The lower end of a gripper's air cylinder needs a removable closure that holds 6.5 bar, or 86 N, and also stops the piston. From the step in the body where it seats, a 13 mm bore runs upward, with an air passage 1.5 mm wide entering its side at +3.7 mm; below lies a pocket 13.6 mm across with a 5.1 mm wide wing to each side, open at the base at −7.8 mm. Two M3 screws come from the front into the wings, 8.75 mm each side of the axis at −2.5 mm. The piston's boss, 6 mm across and 4 mm long, must land at the level of the step. A 10 × 1.5 mm O-ring seals the bore, and a workshop must be able to pull the closure out to renew seals; 500 a year.

Screws from the front need something to hold, so the cap has two lugs that fill the pocket's wings and are tapped M3. The screws pull the lugs against the body. The 12.8 mm spigot has more room than the lugs and stays free.

The spigot rises 3.4 mm, with a 2 mm groove for the O-ring between its lands. The seal stays below the air passage; the rim covers only the lowest part of the passage's mouth. A 7 mm well in the middle lets the piston's boss land level with the lugs' seat, so the blow goes into a floor at least 3 mm thick and not into the thin rim.

The O-ring grips, and a flush cap offers no hold. An M3 thread in the foot takes a puller. The cap ends 0.3 mm inside the base, clear of a mounting plate. It is milled from 6061-T6 flat bar, with spigot, groove and lugs in one set-up, and anodised.

The part in OpenSCAD (millimetres):

```openscad
// End cap. Shuts the bore, and is held by the lower face screws. z = 0 is where its lugs seat; the M3 thread below takes a puller.

$fn = 96;
eps = 0.01;

M3 = [3, 0.5];
TAP_RUN_OUT = 2;  // pitches that a blind hole is drilled past its thread
DRILL_POINT = 140;
LEAD = 0.3;  // lead-in chamfer
SCREW_X = 8.75;
SCREW_ROWS = [5.3, 29.4];  // heights above the body's base; the lower pair of screws holds this cap
MOUTH_DEPTH = 7.8;
CAP_SEAT_D = 13;
RING_GROOVE_DEPTH = 1.25;  // measured from the wall that the ring seals on
RING_GROOVE_W = 2;
LUG_D = 5;
LUG_BLEND = 2.1;
SPIGOT_PLAY = 0.2;  // more than the lugs have, so that the screws clamp the lugs and not the spigot
CAP_SUNK = 0.3;
CAP_LANDS = [0.6, 0.8];  // below and above the seal
CAP_PULLER_L = 3;
CAP_WELL_D = 7;  // the piston's boss stops on its floor, level with the lugs' seat

CAP_SCREW_Z = SCREW_ROWS[0] - MOUTH_DEPTH;
CAP_FOOT = CAP_SUNK - MOUTH_DEPTH;
CAP_TOP = CAP_LANDS[0] + CAP_LANDS[1] + RING_GROOVE_W;
CAP_GROOVE_D = CAP_SEAT_D - 2 * RING_GROOVE_DEPTH;

function tap_drill(thread) = thread[0] - thread[1];

function drilled_depth(thread, length) = length + TAP_RUN_OUT * thread[1];

// The cone at the bottom of a drilled hole.
module drill_point(diameter, depth) {
    translate([0, 0, -depth])
        mirror([0, 0, 1])
            cylinder(h = diameter / 2 / tan(DRILL_POINT / 2), r1 = diameter / 2, r2 = 0);
}

// A blind thread, down from z = 0.
module tapped_hole(thread, length) {
    depth = drilled_depth(thread, length);
    translate([0, 0, -length])
        cylinder(h = length + eps, d = thread[0]);
    translate([0, 0, -depth])
        cylinder(h = depth + eps, d = tap_drill(thread));
    drill_point(tap_drill(thread), depth);
}

// A round with a lug to each side, in line with the face screws.
module lug_outline(diameter) {
    offset(r = -LUG_BLEND) offset(delta = LUG_BLEND) {
        hull()
            for (x = [-SCREW_X, SCREW_X])
                translate([x, 0]) circle(d = LUG_D);
        circle(d = diameter);
    }
}

// M3 through both lugs, for a pair of face screws.
module lug_threads(z) {
    for (x = [-SCREW_X, SCREW_X])
        translate([x, 0, z])
            rotate([90, 0, 0])
                cylinder(h = LUG_D + 2, d = M3[0], center = true);
}

spigot = (CAP_SEAT_D - SPIGOT_PLAY) / 2;
groove = CAP_LANDS[0];

difference() {
    union() {
        translate([0, 0, CAP_FOOT])
            linear_extrude(height = -CAP_FOOT)
                lug_outline(2 * spigot);
        rotate_extrude()
            polygon([
                [CAP_WELL_D / 2, -eps],
                [spigot, -eps],
                [spigot, groove],
                [CAP_GROOVE_D / 2, groove],
                [CAP_GROOVE_D / 2, groove + RING_GROOVE_W],
                [spigot, groove + RING_GROOVE_W],
                [spigot, CAP_TOP - LEAD],
                [spigot - LEAD, CAP_TOP],
                [CAP_WELL_D / 2 + LEAD, CAP_TOP],
                [CAP_WELL_D / 2, CAP_TOP - LEAD]
            ]);
    }
    lug_threads(CAP_SCREW_Z);
    translate([0, 0, CAP_FOOT])
        rotate([180, 0, 0])
            tapped_hole(M3, CAP_PULLER_L);
}
```
